This is the last gear in a toy rover's gearbox. It also forms one bearing of the output shaft.

Measure along the shaft from the inner face of the body plate, + outward. The plate is 1.8 mm thick with a 6.25 mm hole, in which the part runs dry.

- Drive: a pinion of 10 teeth, module 0.5, 20°, profile shift +0.3, at 11 mm centres. Its teeth reach from -3.1 to -0.8 mm. We need 34 teeth.
- On the pinion's axis a fixed boss of 2 mm radius begins at -0.7 mm, and a larger gear ends at -3.1 mm.
- The steel output shaft, a 3 mm hexagon, comes from inside, must be gripped, and ends at +2.3 mm.
- The outer end may show up to 5 mm beyond the plate.

Torque is 13.5 mN·m running and 31 mN·m stalled. Volume: 200,000 a year.

Stalled, the teeth carry 31 / 8.5 = 3.65 N. On a 1.4 mm face of module 0.5 that is about 16 MPa, comfortable for acetal, which also runs dry in the plate. So gear and bearing are one moulding.

The toothed disc lies from -2.2 to -0.8 mm, opposite the pinion's teeth and 0.9 mm clear of the larger gear. The teeth have a profile shift of -0.3 to suit the pinion's +0.3. Their tips reach 8.85 mm, short of the boss at 9 mm.

A shoulder stops 0.2 mm before the plate and takes end thrust. Beyond it a 6 mm journal passes through and stands 3.7 mm out.

The hexagon socket is 4.5 mm deep. It grips by ribs in its last millimetre and ends on a 1 mm web, which stops the shaft. The outer end is hollow too, so the wall there stays near 1 mm and doesn't sink.

The model, in FreeCAD:

```python
"""Output wheel. z = 0 is the inner face of the toothed disc, 2.2 mm inside the plate's inner face, and z points outward.
PLATE_IN, SOCKET_X and OUTPUT_WHEEL_X count from the middle of the body."""

import FreeCAD as App
import Part
from FreeCAD import Vector
from math import acos, cos, degrees, pi, radians, sin, sqrt, tan

CRUSH, EASE = 0.05, 0.06  # push fits, 20 to 30 N: tight across short ribs, which are trimmed in the tool, and easy between them
RIB_W, RIB_L = 0.9, 1
END_FLOAT = 0.2
LEAD_IN = 0.3
HALF = 23.8  # half the body's width
PLATE_T = 1.8
PLATE_IN = HALF - PLATE_T
SOCKET_D = 6
SOCKET_X = 27.5
FINE_MODULE, FINE_SHIFT = 0.5, 0.3
OUTPUT_TEETH = 34
FINE_FACE = 1.4
OUTPUT_HEX, OUTPUT_GRIP = 3, 4.5
OUTPUT_WHEEL_X = 19.8
ORIGIN, Z_AXIS = Vector(0, 0, 0), Vector(0, 0, 1)


def polar(radius, angle):
    return Vector(radius * cos(radians(angle)), radius * sin(radians(angle)), 0)


def hexagon(across_flats):
    return Part.Face(Part.makePolygon([polar(across_flats / sqrt(3), 60 * k) for k in (0, 1, 2, 3, 4, 5, 0)]))


def ribbed_hexagon(across_flats):
    """The section of a hole that is pushed on this hexagon, with a rib on every other flat."""
    rib = Part.makePlane(RIB_W, RIB_W, Vector((across_flats - CRUSH) / 2, -RIB_W / 2, 0))
    section = hexagon(across_flats + EASE)
    for angle in (30, 150, 270):
        section = section.cut(rib.rotated(ORIGIN, Z_AXIS, angle))
    return section.Faces[0]


def gear_outline(module, teeth, shift):
    """Involute teeth of 20 degrees with 0.2 modules of backlash a pair, the first on +x."""
    pitch, pressure, addendum = module * teeth / 2, radians(20), 1
    base, tip, root = pitch * cos(pressure), pitch + module * (addendum + shift), pitch - module * (1.25 - shift)
    middle = (base + tip) / 2

    def half_angle(radius):
        roll = acos(min(base / radius, 1))
        return degrees((pi / 2 + 2 * shift * tan(pressure) - 0.1) / teeth + tan(pressure) - pressure - tan(roll) + roll)

    foot_angle = half_angle(base)
    tooth = [
        Part.LineSegment(polar(root, -foot_angle), polar(base, -foot_angle)),
        Part.Arc(*[polar(r, -half_angle(r)) for r in (base, middle, tip)]),
        Part.LineSegment(polar(tip, -half_angle(tip)), polar(tip, half_angle(tip))),
        Part.Arc(*[polar(r, half_angle(r)) for r in (tip, middle, base)]),
        Part.LineSegment(polar(base, foot_angle), polar(root, foot_angle)),
        Part.LineSegment(polar(root, foot_angle), polar(root, 360 / teeth - foot_angle)),
    ]
    edges = [curve.toShape().rotated(ORIGIN, Z_AXIS, 360 * k / teeth) for k in range(teeth) for curve in tooth]
    return Part.Face(Part.Wire(edges))


def hexagon_bore(across_flats, ribs):
    """A push-fit hexagon hole with a lead-in at its open end; its ribs begin at this height."""
    r = across_flats / sqrt(3)
    plain = hexagon(across_flats + EASE).extrude(Vector(0, 0, ribs))
    ribbed = ribbed_hexagon(across_flats).translated(Vector(0, 0, ribs)).extrude(Vector(0, 0, RIB_L))
    lead_in = Part.makeCone(r + 0.1, r - 0.5, 0.5)
    return plain.multiFuse([ribbed, lead_in]).removeSplitter()


def socket(length):
    """The hub of an output gear, from the gear through the side plate: shoulder, journal and socket."""
    shoulder, r = length - (SOCKET_X - PLATE_IN) - END_FLOAT, SOCKET_D / 2
    points = [(0, 0), (r + 0.6 + shoulder / 70, 0), (r + 0.6, shoulder), (r, shoulder), (r, shoulder + 2.5),
              (r - 0.05, length - LEAD_IN), (r - 0.35, length), (0, length), (0, 0)]
    section = Part.Face(Part.makePolygon([Vector(x, 0, z) for x, z in points]))
    return section.revolve(ORIGIN, Z_AXIS, 360)


def socket_bore(length):
    """Grips the output shaft, stops it on a web, and opens into a round socket."""
    grip = hexagon_bore(OUTPUT_HEX, OUTPUT_GRIP - RIB_L)
    hole = Part.makeCylinder(1, length)
    opening = Part.makeCone(1.85, 2.05, length - OUTPUT_GRIP - 1, Vector(0, 0, OUTPUT_GRIP + 1))
    return grip.multiFuse([hole, opening]).removeSplitter()


length = SOCKET_X - OUTPUT_WHEEL_X
wheel = gear_outline(FINE_MODULE, OUTPUT_TEETH, -FINE_SHIFT).extrude(Vector(0, 0, FINE_FACE))
wheel = wheel.fuse(socket(length)).removeSplitter()
wheel = wheel.cut(socket_bore(length)).removeSplitter()

result = wheel
Part.show(result)
```
